The fixed body of a manual camera lens, used outdoors in the dry, carries the focusing parts; 20,000 are needed a year. From its rear face (z = 0) and index mark (0°), it meets a mount with a 42.92 mm spigot and three M2 screws on a 47 mm circle at 66°, 180° and 300°; a sleeve with a 48 x 0.5 mm thread turns in it from z = 5.1 to a collar at z = 10; and a focus ring of 52.5 mm bore starts at z = 6.5, its 1.5 mm stop pin at z = 8.9 reaching in to radius 25.1 mm. That pin must stop at 66.6° and 192.6° under 2 N·m, a 33.6 mm spring presses on the body round a 30.2 mm glass holder, and two 8 x 1.2 mm guide strips, screwed underneath, pass up through it with their inner faces at radius 19.4 mm, at 90° and 270°.

Everything here shares one axis, so the barrel is turned from 6061-T6 tube, then milled, drilled and black anodised. The 48 mm thread is 4.2 mm long and has a 0.9 mm relief behind it, so the tool can run out.

Outside, a 52.2 mm neck passes inside the focus ring; the 56.5 mm body ends at z = 6.2, below the ring. The stop recess is cut into the neck down to 49.5 mm diameter, which leaves 0.75 mm of wall over the thread. Its ends have flat sides, because 2 N·m puts about 78 N on the pin there.

The floor is 2.4 mm thick. It has a 31 mm bore for the glass holder, a 0.5 mm deep seat for the spring, and two 3.4 x 8.6 mm windows for the strips, with tapped M1.6 holes beside them. Two patches of 25 shallow flutes give grip for twisting the lens on and off. The index and scale lines are engraved.

The model, in FreeCAD:

```python
"""Barrel."""

from math import cos, radians, sin, tan

import FreeCAD as App
import Part
from FreeCAD import Vector

NIP = 0.2
FINE_RELIEF = 0.9
SMALL_CUTTER = 1.191
BODY_D = 56.5
SPIGOT_D = 43
MOUNT_PCD = 47
MOUNT_SCREWS = (66, 180, 300)  # uneven: the mount fits the barrel one way only
BAFFLE_D = 31
BARREL_H, GRIP_AT, GRIP_FLUTES, GRIP_STEP, GRIP_DEPTH = 6.2, 90, 25, 1.6, 0.12
TICKS, TICK_Z, TICK_L, TICK_ROOT, TICK_DEPTH = (5.6, 11.3, 19, 26.5), 4.4, 1.1, 0.06, 0.35
ARROW_Z, ARROW_W, ARROW_H = 2.8, 0.9, 1.1
NECK_D, NECK_TOP, BARREL_THREAD, BARREL_RELIEF_D, KEY_SEAT, BARREL_FLOOR = 52.2, 9.8, 48, 49.2, 2.3, 4.7
STOP_TRACK_D, STOP_TRACK_Z, PRELOAD_SEAT = 49.5, 7.6, 4.2
KEY_R = 19.4
KEY_W = 8
KEY_CORNER = 0.6
FOOT_R = 16.2
KEY_SCREW_Y = 6.3
WINDOW_W = KEY_W + 0.6
WINDOW_L = 3.4
FOCUS_RANGE = (-110, 16)  # infinity to 0.2 m: 126 degrees at 10.5 a turn, a stroke of 3.7
SET_SCREW_AT = -3.4
STOP_AT = 180
STOP_D = 1.5
CELL_BORE = 34.5

ORIGIN = Vector(0, 0, 0)
Z_AXIS = Vector(0, 0, 1)


def polar(r, angle):
    return r * cos(radians(angle)), r * sin(radians(angle))


def polygon(points):
    return Part.makePolygon(points + points[:1])


def rounded_box(length, width, height, corner, radius):
    box = Part.makeBox(length, width, height, corner)
    upright = [e for e in box.Edges if abs(e.tangentAt(e.FirstParameter).z) > 0.9]
    return box.makeFillet(radius, upright)


def tick_section(x, y, width, length):
    return polygon([
        Vector(x, y - width / 2, TICK_Z - length / 2),
        Vector(x, y + width / 2, TICK_Z - length / 2),
        Vector(x, y + width / 2, TICK_Z + length / 2),
        Vector(x, y - width / 2, TICK_Z + length / 2),
    ])


STOP_ANGLES = [SET_SCREW_AT + STOP_AT + end for end in FOCUS_RANGE]
GRIP_ANGLES = [GRIP_AT + GRIP_STEP * (k - (GRIP_FLUTES - 1) / 2) for k in range(GRIP_FLUTES)]
TICK_ANGLES = sorted([0, *TICKS, *(-a for a in TICKS)])

relief_z = BARREL_FLOOR + FINE_RELIEF
start, end = STOP_ANGLES

# half section, with its chamfers
profile = [
    (SPIGOT_D / 2, NIP),
    (SPIGOT_D / 2 + NIP, 0),
    (BODY_D / 2 - NIP, 0),
    (BODY_D / 2, NIP),
    (BODY_D / 2, BARREL_H - 0.4),
    (BODY_D / 2 - 0.4, BARREL_H),
    (NECK_D / 2, BARREL_H),
    (NECK_D / 2, NECK_TOP - NIP),
    (NECK_D / 2 - NIP, NECK_TOP),
    (BARREL_THREAD / 2, NECK_TOP),
    (BARREL_THREAD / 2, relief_z),
    (BARREL_RELIEF_D / 2, relief_z),
    (BARREL_RELIEF_D / 2, BARREL_FLOOR),
    (CELL_BORE / 2, BARREL_FLOOR),
    (CELL_BORE / 2, PRELOAD_SEAT),
    (BAFFLE_D / 2, PRELOAD_SEAT),
    (BAFFLE_D / 2, KEY_SEAT),
    (SPIGOT_D / 2, KEY_SEAT),
]
# drawn on the -x side, so that the seam of the neck falls in the stop track
section = Part.Face(polygon([Vector(-r, 0, z) for r, z in profile]))
barrel = section.revolve(ORIGIN, Z_AXIS, 360)

track_section = Part.Face(polygon([
    Vector(STOP_TRACK_D / 2, 0, STOP_TRACK_Z),
    Vector(BODY_D / 2, 0, STOP_TRACK_Z),
    Vector(BODY_D / 2, 0, NECK_TOP),
    Vector(STOP_TRACK_D / 2, 0, NECK_TOP),
]))
track = track_section.revolve(ORIGIN, Z_AXIS, end - start).rotated(ORIGIN, Z_AXIS, start)
barrel = barrel.cut(track)

# the track's flat ends meet the stop screw
track_end = rounded_box(
    NECK_D - STOP_TRACK_D,
    STOP_D,
    NECK_TOP,
    Vector(STOP_TRACK_D / 2, -STOP_D / 2, STOP_TRACK_Z),
    SMALL_CUTTER / 2,
)
for a in STOP_ANGLES:
    barrel = barrel.cut(track_end.rotated(ORIGIN, Z_AXIS, a))

# windows and M1.6 holes for the keys
windows = [
    rounded_box(
        WINDOW_W,
        WINDOW_L,
        BARREL_FLOOR - KEY_SEAT,
        Vector(-WINDOW_W / 2, y - WINDOW_L / 2, KEY_SEAT),
        KEY_CORNER,
    )
    for y in (KEY_R, -KEY_R)
]
key_holes = [
    Part.makeCylinder(0.8, BARREL_FLOOR - KEY_SEAT, Vector(x, y, KEY_SEAT))
    for x in (-KEY_SCREW_Y, KEY_SCREW_Y)
    for y in (-FOOT_R, FOOT_R)
]
barrel = barrel.cut(windows).cut(key_holes)

# M2
mount_holes = [
    Part.makeCylinder(1, BARREL_FLOOR, Vector(*polar(MOUNT_PCD / 2, a), 0))
    for a in MOUNT_SCREWS
]
barrel = barrel.cut(mount_holes)

flute_r = (BODY_D + SMALL_CUTTER) / 2 - GRIP_DEPTH
flutes = [
    Part.makeCylinder(SMALL_CUTTER / 2, BARREL_H, Vector(*polar(flute_r, side + a), 0))
    for side in (0, 180)
    for a in GRIP_ANGLES
]
barrel = barrel.cut(flutes)

# depth-of-field scale and index, engraved at 60 degrees
flare = tan(radians(30))
for a in TICK_ANGLES:
    x, y = polar(BODY_D / 2 - TICK_DEPTH, a)
    tick_root = tick_section(x, y, TICK_ROOT, TICK_L)
    tick_top = tick_section(x + 1, y, TICK_ROOT + 2 * flare, TICK_L + 2 * flare)
    barrel = barrel.cut(Part.makeLoft([tick_root, tick_top], True))

arrow_points = [(-ARROW_W / 2, 0), (ARROW_W / 2, 0), (TICK_ROOT, ARROW_H), (-TICK_ROOT, ARROW_H)]
arrow_root = polygon([Vector(BODY_D / 2 - TICK_DEPTH, y, ARROW_Z + z) for y, z in arrow_points])
arrow_top = arrow_root.makeOffset2D(flare, join=2).Wires[0].translated(Vector(1, 0, 0))
barrel = barrel.cut(Part.makeLoft([arrow_root, arrow_top], True))

result = barrel.removeSplitter()
Part.show(result)
```
